On the lower left of our skeleton wall clock sits a small gear wheel that never moves. It should read as a spoked wheel, in the same bright cast metal as the frame.

Datum: gear centre and back face, x right, y up.
- Dial centre at (72.3, 41.8). The frame's ring has an inner radius of 126.5 about that point, and the gear must stay inside it.
- A bar 12 mm wide supports the back at the centre. A ledge 28 mm wide supports the rim on the side away from the dial centre; it starts 30 mm from the gear's centre.
- M5 stud through the centre, with a domed head 15 mm across.
- A sheet disc lies on the front face at 5.5 mm height. Its M3 x 6 screw goes in at (11.7, 6.8), and this second fixing also stops the gear turning.

Handling loads only, indoors. Quantity: 1,500 a year.

The ring leaves 43 mm from the gear's centre, so a tip radius of 39.5 keeps a visible gap of 3.5 mm. Inside the 16 teeth the rim is solid from radius 28.5 outwards, which covers the start of the ledge and gives the gear a firm second support.

Five spokes, 4.5 mm wide, run from a hub of 13.5 mm radius. The disc screw falls right at the hub's edge, where a window would cut into its hole. I therefore leave that one opening filled, so the wheel has four windows, and tap M3 through the solid part. The stud gets a 5.5 mm clearance hole, hidden under its head.

It is sand cast in aluminium A356 with 2° of draft from a flat back, then polished and nickel plated to match the frame. Its thickness of 5.5 mm follows from the disc's height.

The part in CadQuery (millimetres):

```python
"""Left gear."""

from math import acos, asin, cos, degrees, radians, sin, tan
import cadquery as cq

DRAFT = 2
TIP_R, TEETH, TOOTH_W = 39.5, 16, 7
TOOTH_H, TOOTH_FLANK, GEAR_CORNER, GEAR_EDGE = 4, 20, 1.5, 1
GEAR_T = 5.5
LOW_GEAR_R, GEAR_ANGLE = 83.5, 120
LEFT_RIM_R, LEFT_HUB_R, SPOKES, SPOKE_W = 28.5, 13.5, 5, 4.5
DISC_SCREW_R = 70
M3 = 3
M5_CLEAR = 5.5


def polar(r, angle):
    """The point at r from the centre, clockwise from twelve."""
    return (r * sin(radians(angle)), r * cos(radians(angle)))


def turned(point, angle):
    """The point turned clockwise about the centre."""
    c, s = cos(radians(angle)), sin(radians(angle))
    return (point[0] * c + point[1] * s, point[1] * c - point[0] * s)


def mirrored(point):
    return (-point[0], point[1])


LEFT_AT = polar(LOW_GEAR_R, -GEAR_ANGLE)
DISC_SCREW = polar(DISC_SCREW_R, -GEAR_ANGLE)
LEFT_TAP = (DISC_SCREW[0] - LEFT_AT[0], DISC_SCREW[1] - LEFT_AT[1])


def toothed(height):
    """The outline of the teeth at a height, with rounded tips and roots."""
    inset = height * tan(radians(DRAFT))
    nx, ny = cos(radians(TOOTH_FLANK)), sin(radians(TOOTH_FLANK))  # square to the flank
    lean = TOOTH_H * tan(radians(TOOTH_FLANK))
    flank = (TOOTH_W - lean) / 2 * nx + TIP_R * ny  # from the centre to the flank's line

    # centres of the tip and root roundings
    tip_y = TIP_R - GEAR_CORNER
    tip_x = (flank - GEAR_CORNER - tip_y * ny) / nx
    root_r = TIP_R - TOOTH_H + GEAR_CORNER
    root_angle = 90 - TOOTH_FLANK - degrees(acos((flank + GEAR_CORNER) / root_r))
    root_x, root_y = polar(root_r, root_angle)

    convex, concave = GEAR_CORNER - inset, GEAR_CORNER + inset
    side = [
        (tip_x, TIP_R - inset),
        (tip_x + convex * nx, tip_y + convex * ny),
        (root_x - concave * nx, root_y - concave * ny),
        polar(TIP_R - TOOTH_H - inset, root_angle),
    ]

    wheel = cq.Workplane("XY", origin=(0, 0, height)).moveTo(*mirrored(side[0]))
    for i in range(TEETH):
        right = [turned(p, i * 360 / TEETH) for p in side]
        left = [turned(mirrored(p), (i + 1) * 360 / TEETH) for p in side]  # of the next tooth
        wheel = (
            wheel.lineTo(*right[0])
            .tangentArcPoint(right[1], relative=False)
            .lineTo(*right[2])
            .tangentArcPoint(right[3], relative=False)
            .tangentArcPoint(left[3], relative=False)
            .tangentArcPoint(left[2], relative=False)
            .lineTo(*left[1])
            .tangentArcPoint(left[0], relative=False)
        )
    return wheel.close().val()


def window(height):
    """The outline at a height of the window at twelve, between two spokes."""
    grow = height * tan(radians(DRAFT))
    half = 180 / SPOKES
    corner = GEAR_CORNER + grow

    def rounding(r):
        """The angle of a corner's centre at r, and where the corner meets the spoke."""
        angle = half - degrees(asin((SPOKE_W / 2 + GEAR_CORNER) / r))
        x, y = polar(r, angle)
        return angle, (x + corner * cos(radians(half)), y - corner * sin(radians(half)))

    hub_angle, spoke_in = rounding(LEFT_HUB_R + GEAR_CORNER)
    rim_angle, spoke_out = rounding(LEFT_RIM_R - GEAR_CORNER)
    hub = polar(LEFT_HUB_R - grow, hub_angle)
    rim = polar(LEFT_RIM_R + grow, rim_angle)

    return (
        cq.Workplane("XY", origin=(0, 0, height))
        .moveTo(*spoke_in)
        .lineTo(*spoke_out)
        .tangentArcPoint(rim, relative=False)
        .tangentArcPoint(mirrored(rim), relative=False)
        .tangentArcPoint(mirrored(spoke_out), relative=False)
        .lineTo(*mirrored(spoke_in))
        .tangentArcPoint(mirrored(hub), relative=False)
        .tangentArcPoint(hub, relative=False)
        .tangentArcPoint(spoke_in, relative=False)
        .close()
        .val()
    )


def left_gear_casting():
    """A sand-cast plate: flat back on the parting, drafted sides, rounded front edges."""
    plate = cq.Workplane(obj=cq.Solid.makeLoft([toothed(0), toothed(GEAR_T)], True))
    opening = cq.Workplane(obj=cq.Solid.makeLoft([window(0), window(GEAR_T)], True))
    for i in range(SPOKES - 1):  # solid under the disc screw
        plate = plate.cut(opening.rotate((0, 0, 0), (0, 0, 1), i * 360 / SPOKES))
    return plate.faces(">Z").edges().fillet(GEAR_EDGE)


casting = left_gear_casting()

result = (
    casting.copyWorkplane(cq.Workplane("XY"))
    .pushPoints([(0, 0)])
    .circle(M5_CLEAR / 2)
    .cutThruAll()
    .copyWorkplane(cq.Workplane("XY"))
    .pushPoints([LEFT_TAP])
    .circle(M3 / 2)
    .cutThruAll()
)
```
